A quadcopter's removable battery slides into a bay from behind and charges outside the aircraft. This is the pack's open-topped body.

Datum: the bay's mouth at its sill; x inward, z up, y across.

- Bay: 32.6 wide, 16.3 high, 70 deep. Ribs 1.4 mm high fill its lower corners outward of y = ±15.1.
- Up to 6 mm may stand out behind; a 20 mm wide finger space lies below.
- A lid with a 20 mm wide latch tongue at the tail closes it at z = 14.8. The tongue's end dips 2 mm to let go.
- Cell: 53 × 28 × 12 mm, with two 1.2 mm leads at y = ±3.
- Charging board: 13.4 × 29.2 mm, underside z = 10.2, centred on x = 61.9. USB-C port at the +y side; charge lamp below, at (59.7, 6.6).
- Two contacts, 0.91 × 3.2 mm, enter from the front at y = ±3, z = 7.2.
- Plugging must not press on the cell.
- 200,000 a year.

A pouch cell must never be squeezed, so I start with a partition. This 1.1 mm wall at x = 54 separates cell and board, and takes the push of the contacts. Two slits let the cell's leads through. The board rests on four ledges between partition and front wall.

Outside, the case is 32 mm wide. Its lower edges are bevelled 1.6 mm to pass over the bay's ribs; upside down, the square upper edges would meet them, so the pack goes in only one way. The nose is bevelled as a lead-in.

The tail stands out 5 mm. A lip below it, 20 mm wide and 2.5 mm deep, gives a finger something to pull, and a notch above leaves room for the latch to dip.

I mould it in ABS with 1.2 mm walls. The port is a notch open to the rim, so only the contact window needs a slide. A 2 mm hole in the floor shows the charge lamp.

CAD program (CadQuery, mm):

```python
"""Battery case."""

import math
import cadquery as cq

WALL = 1.2
DRAFT = 1.0
DECK_Z = 18
SCOOP_Y = 10
PACK_L = 70
PACK_W = 32
PACK_H = 16
PACK_Z = DECK_Z + WALL
PACK_TAIL, PACK_BEVEL, PACK_LIP = 5, 1.6, 2.5  # what stands out behind, the bevels that key it, and the finger's lip
PARTITION_X = (54, 55.1)
LATCH_W = 20
PACK_BOARD_X, PACK_BOARD_Z, PACK_BOARD = 61.9, 10.2, (13.4, 29.2)
CHARGE_LAMP, CHARGE_HOLE_D = (-2.2, 6.6), 2  # under the pack's board, and seen through the case's floor
CONTACT_Y = 3
CONTACT_Z = 26.4
CELL_PADS = ((-3.8, 3), (-3.8, -3))

rim = PACK_H - WALL


def tan(degrees):
    return math.tan(math.radians(degrees))


def pack_plan():
    side = PACK_W / 2
    half = [(-PACK_TAIL, side - 3.5), (-0.3, side), (PACK_L, side)]
    corners = [(x, -y, rim) for x, y in half] + [(x, y, rim) for x, y in reversed(half)]
    plan = cq.Wire.makePolygon(corners, close=True)
    plan = plan.fillet2D(2, cq.Workplane(obj=plan).vertices(">>X[1]").vals())
    return plan.fillet2D(1.6, cq.Workplane(obj=plan).vertices("<X or >X").vals())


def pack_form(wall=0):
    """The case up to its rim. The lower edges are bevelled: along the sides for the keys of the bay, at the nose as a lead-in."""
    side, slant = PACK_W / 2 - 0.15, wall * math.sqrt(2)
    bottom = side - PACK_BEVEL - slant
    flanks = (
        cq.Workplane("YZ", origin=(-10, 0, 0))
        .polyline([(-bottom, 0), (bottom, 0), (bottom + 20, 20), (-bottom - 20, 20)])
        .close()
        .extrude(90)
    )
    nose = (
        cq.Workplane("XZ")
        .polyline([(-10, 0), (PACK_L - 0.8 - slant, 0), (PACK_L + 19.2 - slant, 20), (-10, 20)])
        .close()
        .extrude(20, both=True)
    )
    plan = cq.Workplane("XY", origin=(0, 0, rim)).newObject([pack_plan()]).toPending()
    if wall:
        plan = plan.offset2D(-wall)
    return plan.extrude(wall - rim, taper=0.6).intersect(flanks).intersect(nose)


def pack_window():
    return (
        cq.Workplane("YZ", origin=(PACK_L - WALL - 0.3, 0, CONTACT_Z - PACK_Z))
        .rect(2 * (CONTACT_Y + 1.6), 4.4)
        .extrude(WALL + 20.3)
        .edges("|X")
        .fillet(0.5)
    )


def pack_port():
    """For the USB-C port, which is plugged with the pack drawn out."""
    return (
        cq.Workplane("XZ", origin=(PACK_BOARD_X, PACK_W / 2 + 1, 0))
        .polyline([(-4.7, PACK_BOARD_Z + 0.8), (4.7, PACK_BOARD_Z + 0.8), (4.8, PACK_H), (-4.8, PACK_H)])
        .close()
        .extrude(3)
    )


def pack_latch_notch():
    """Under the latch."""
    depth = WALL + 2.1
    spread = 2 * depth * tan(0.6)
    return (
        cq.Workplane("XY", origin=(0.5 - PACK_TAIL, 0, PACK_H))
        .rect(3 + spread, LATCH_W + 1.2 + spread)
        .extrude(-depth, taper=0.6)
    )


# A partition shields the cell; the board lies on four ledges between it and the front wall, so that it takes the plugging force
spread = (rim + 1) * tan(0.5)
partition = (
    cq.Workplane("XZ")
    .polyline([
        (PARTITION_X[0] - spread, 0),
        (PARTITION_X[1] + spread, 0),
        (PARTITION_X[1], rim + 1),
        (PARTITION_X[0], rim + 1),
    ])
    .close()
    .extrude(PACK_W / 2, both=True)
)
ledge_y0, ledge_y1 = PACK_BOARD[1] / 2 - 2, PACK_W / 2
spread = 2 * PACK_BOARD_Z * tan(0.6)
ledges = (
    cq.Workplane("XY", origin=(PACK_BOARD_X, 0, 0))
    .rarray(5.6, ledge_y0 + ledge_y1, 2, 2)
    .rect(1.1 + spread, ledge_y1 - ledge_y0 + spread)
    .extrude(PACK_BOARD_Z, taper=0.6)
)
room = pack_form(WALL).cut(partition).cut(ledges)

# The lip by which a finger draws the pack, and slits for the cell's leads
lip = (
    cq.Workplane("XY", origin=(0.9 - PACK_TAIL, 0, 0.3))
    .sketch()
    .rect(1.4, 2 * SCOOP_Y)
    .vertices()
    .fillet(0.5)
    .finalize()
    .extrude(-PACK_LIP - 0.3, taper=DRAFT)
)
slit_depth = PACK_H - 3.5
spread = 2 * slit_depth * tan(0.6)
slits = (
    cq.Workplane("XY", origin=(0, 0, PACK_H))
    .pushPoints([(sum(PARTITION_X) / 2, y) for _, y in CELL_PADS])
    .rect(3 + spread, 1.5 + spread)
    .extrude(-slit_depth, taper=0.6)
)

result = (
    pack_form()
    .cut(room)
    .union(lip)
    .cut(slits)
    .cut(pack_port())
    .cut(pack_latch_notch())
    .cut(pack_window())
    .copyWorkplane(cq.Workplane("XY", origin=(0, 0, WALL)))
    .pushPoints([(PACK_BOARD_X + CHARGE_LAMP[0], CHARGE_LAMP[1])])
    .hole(CHARGE_HOLE_D, WALL)
)
```
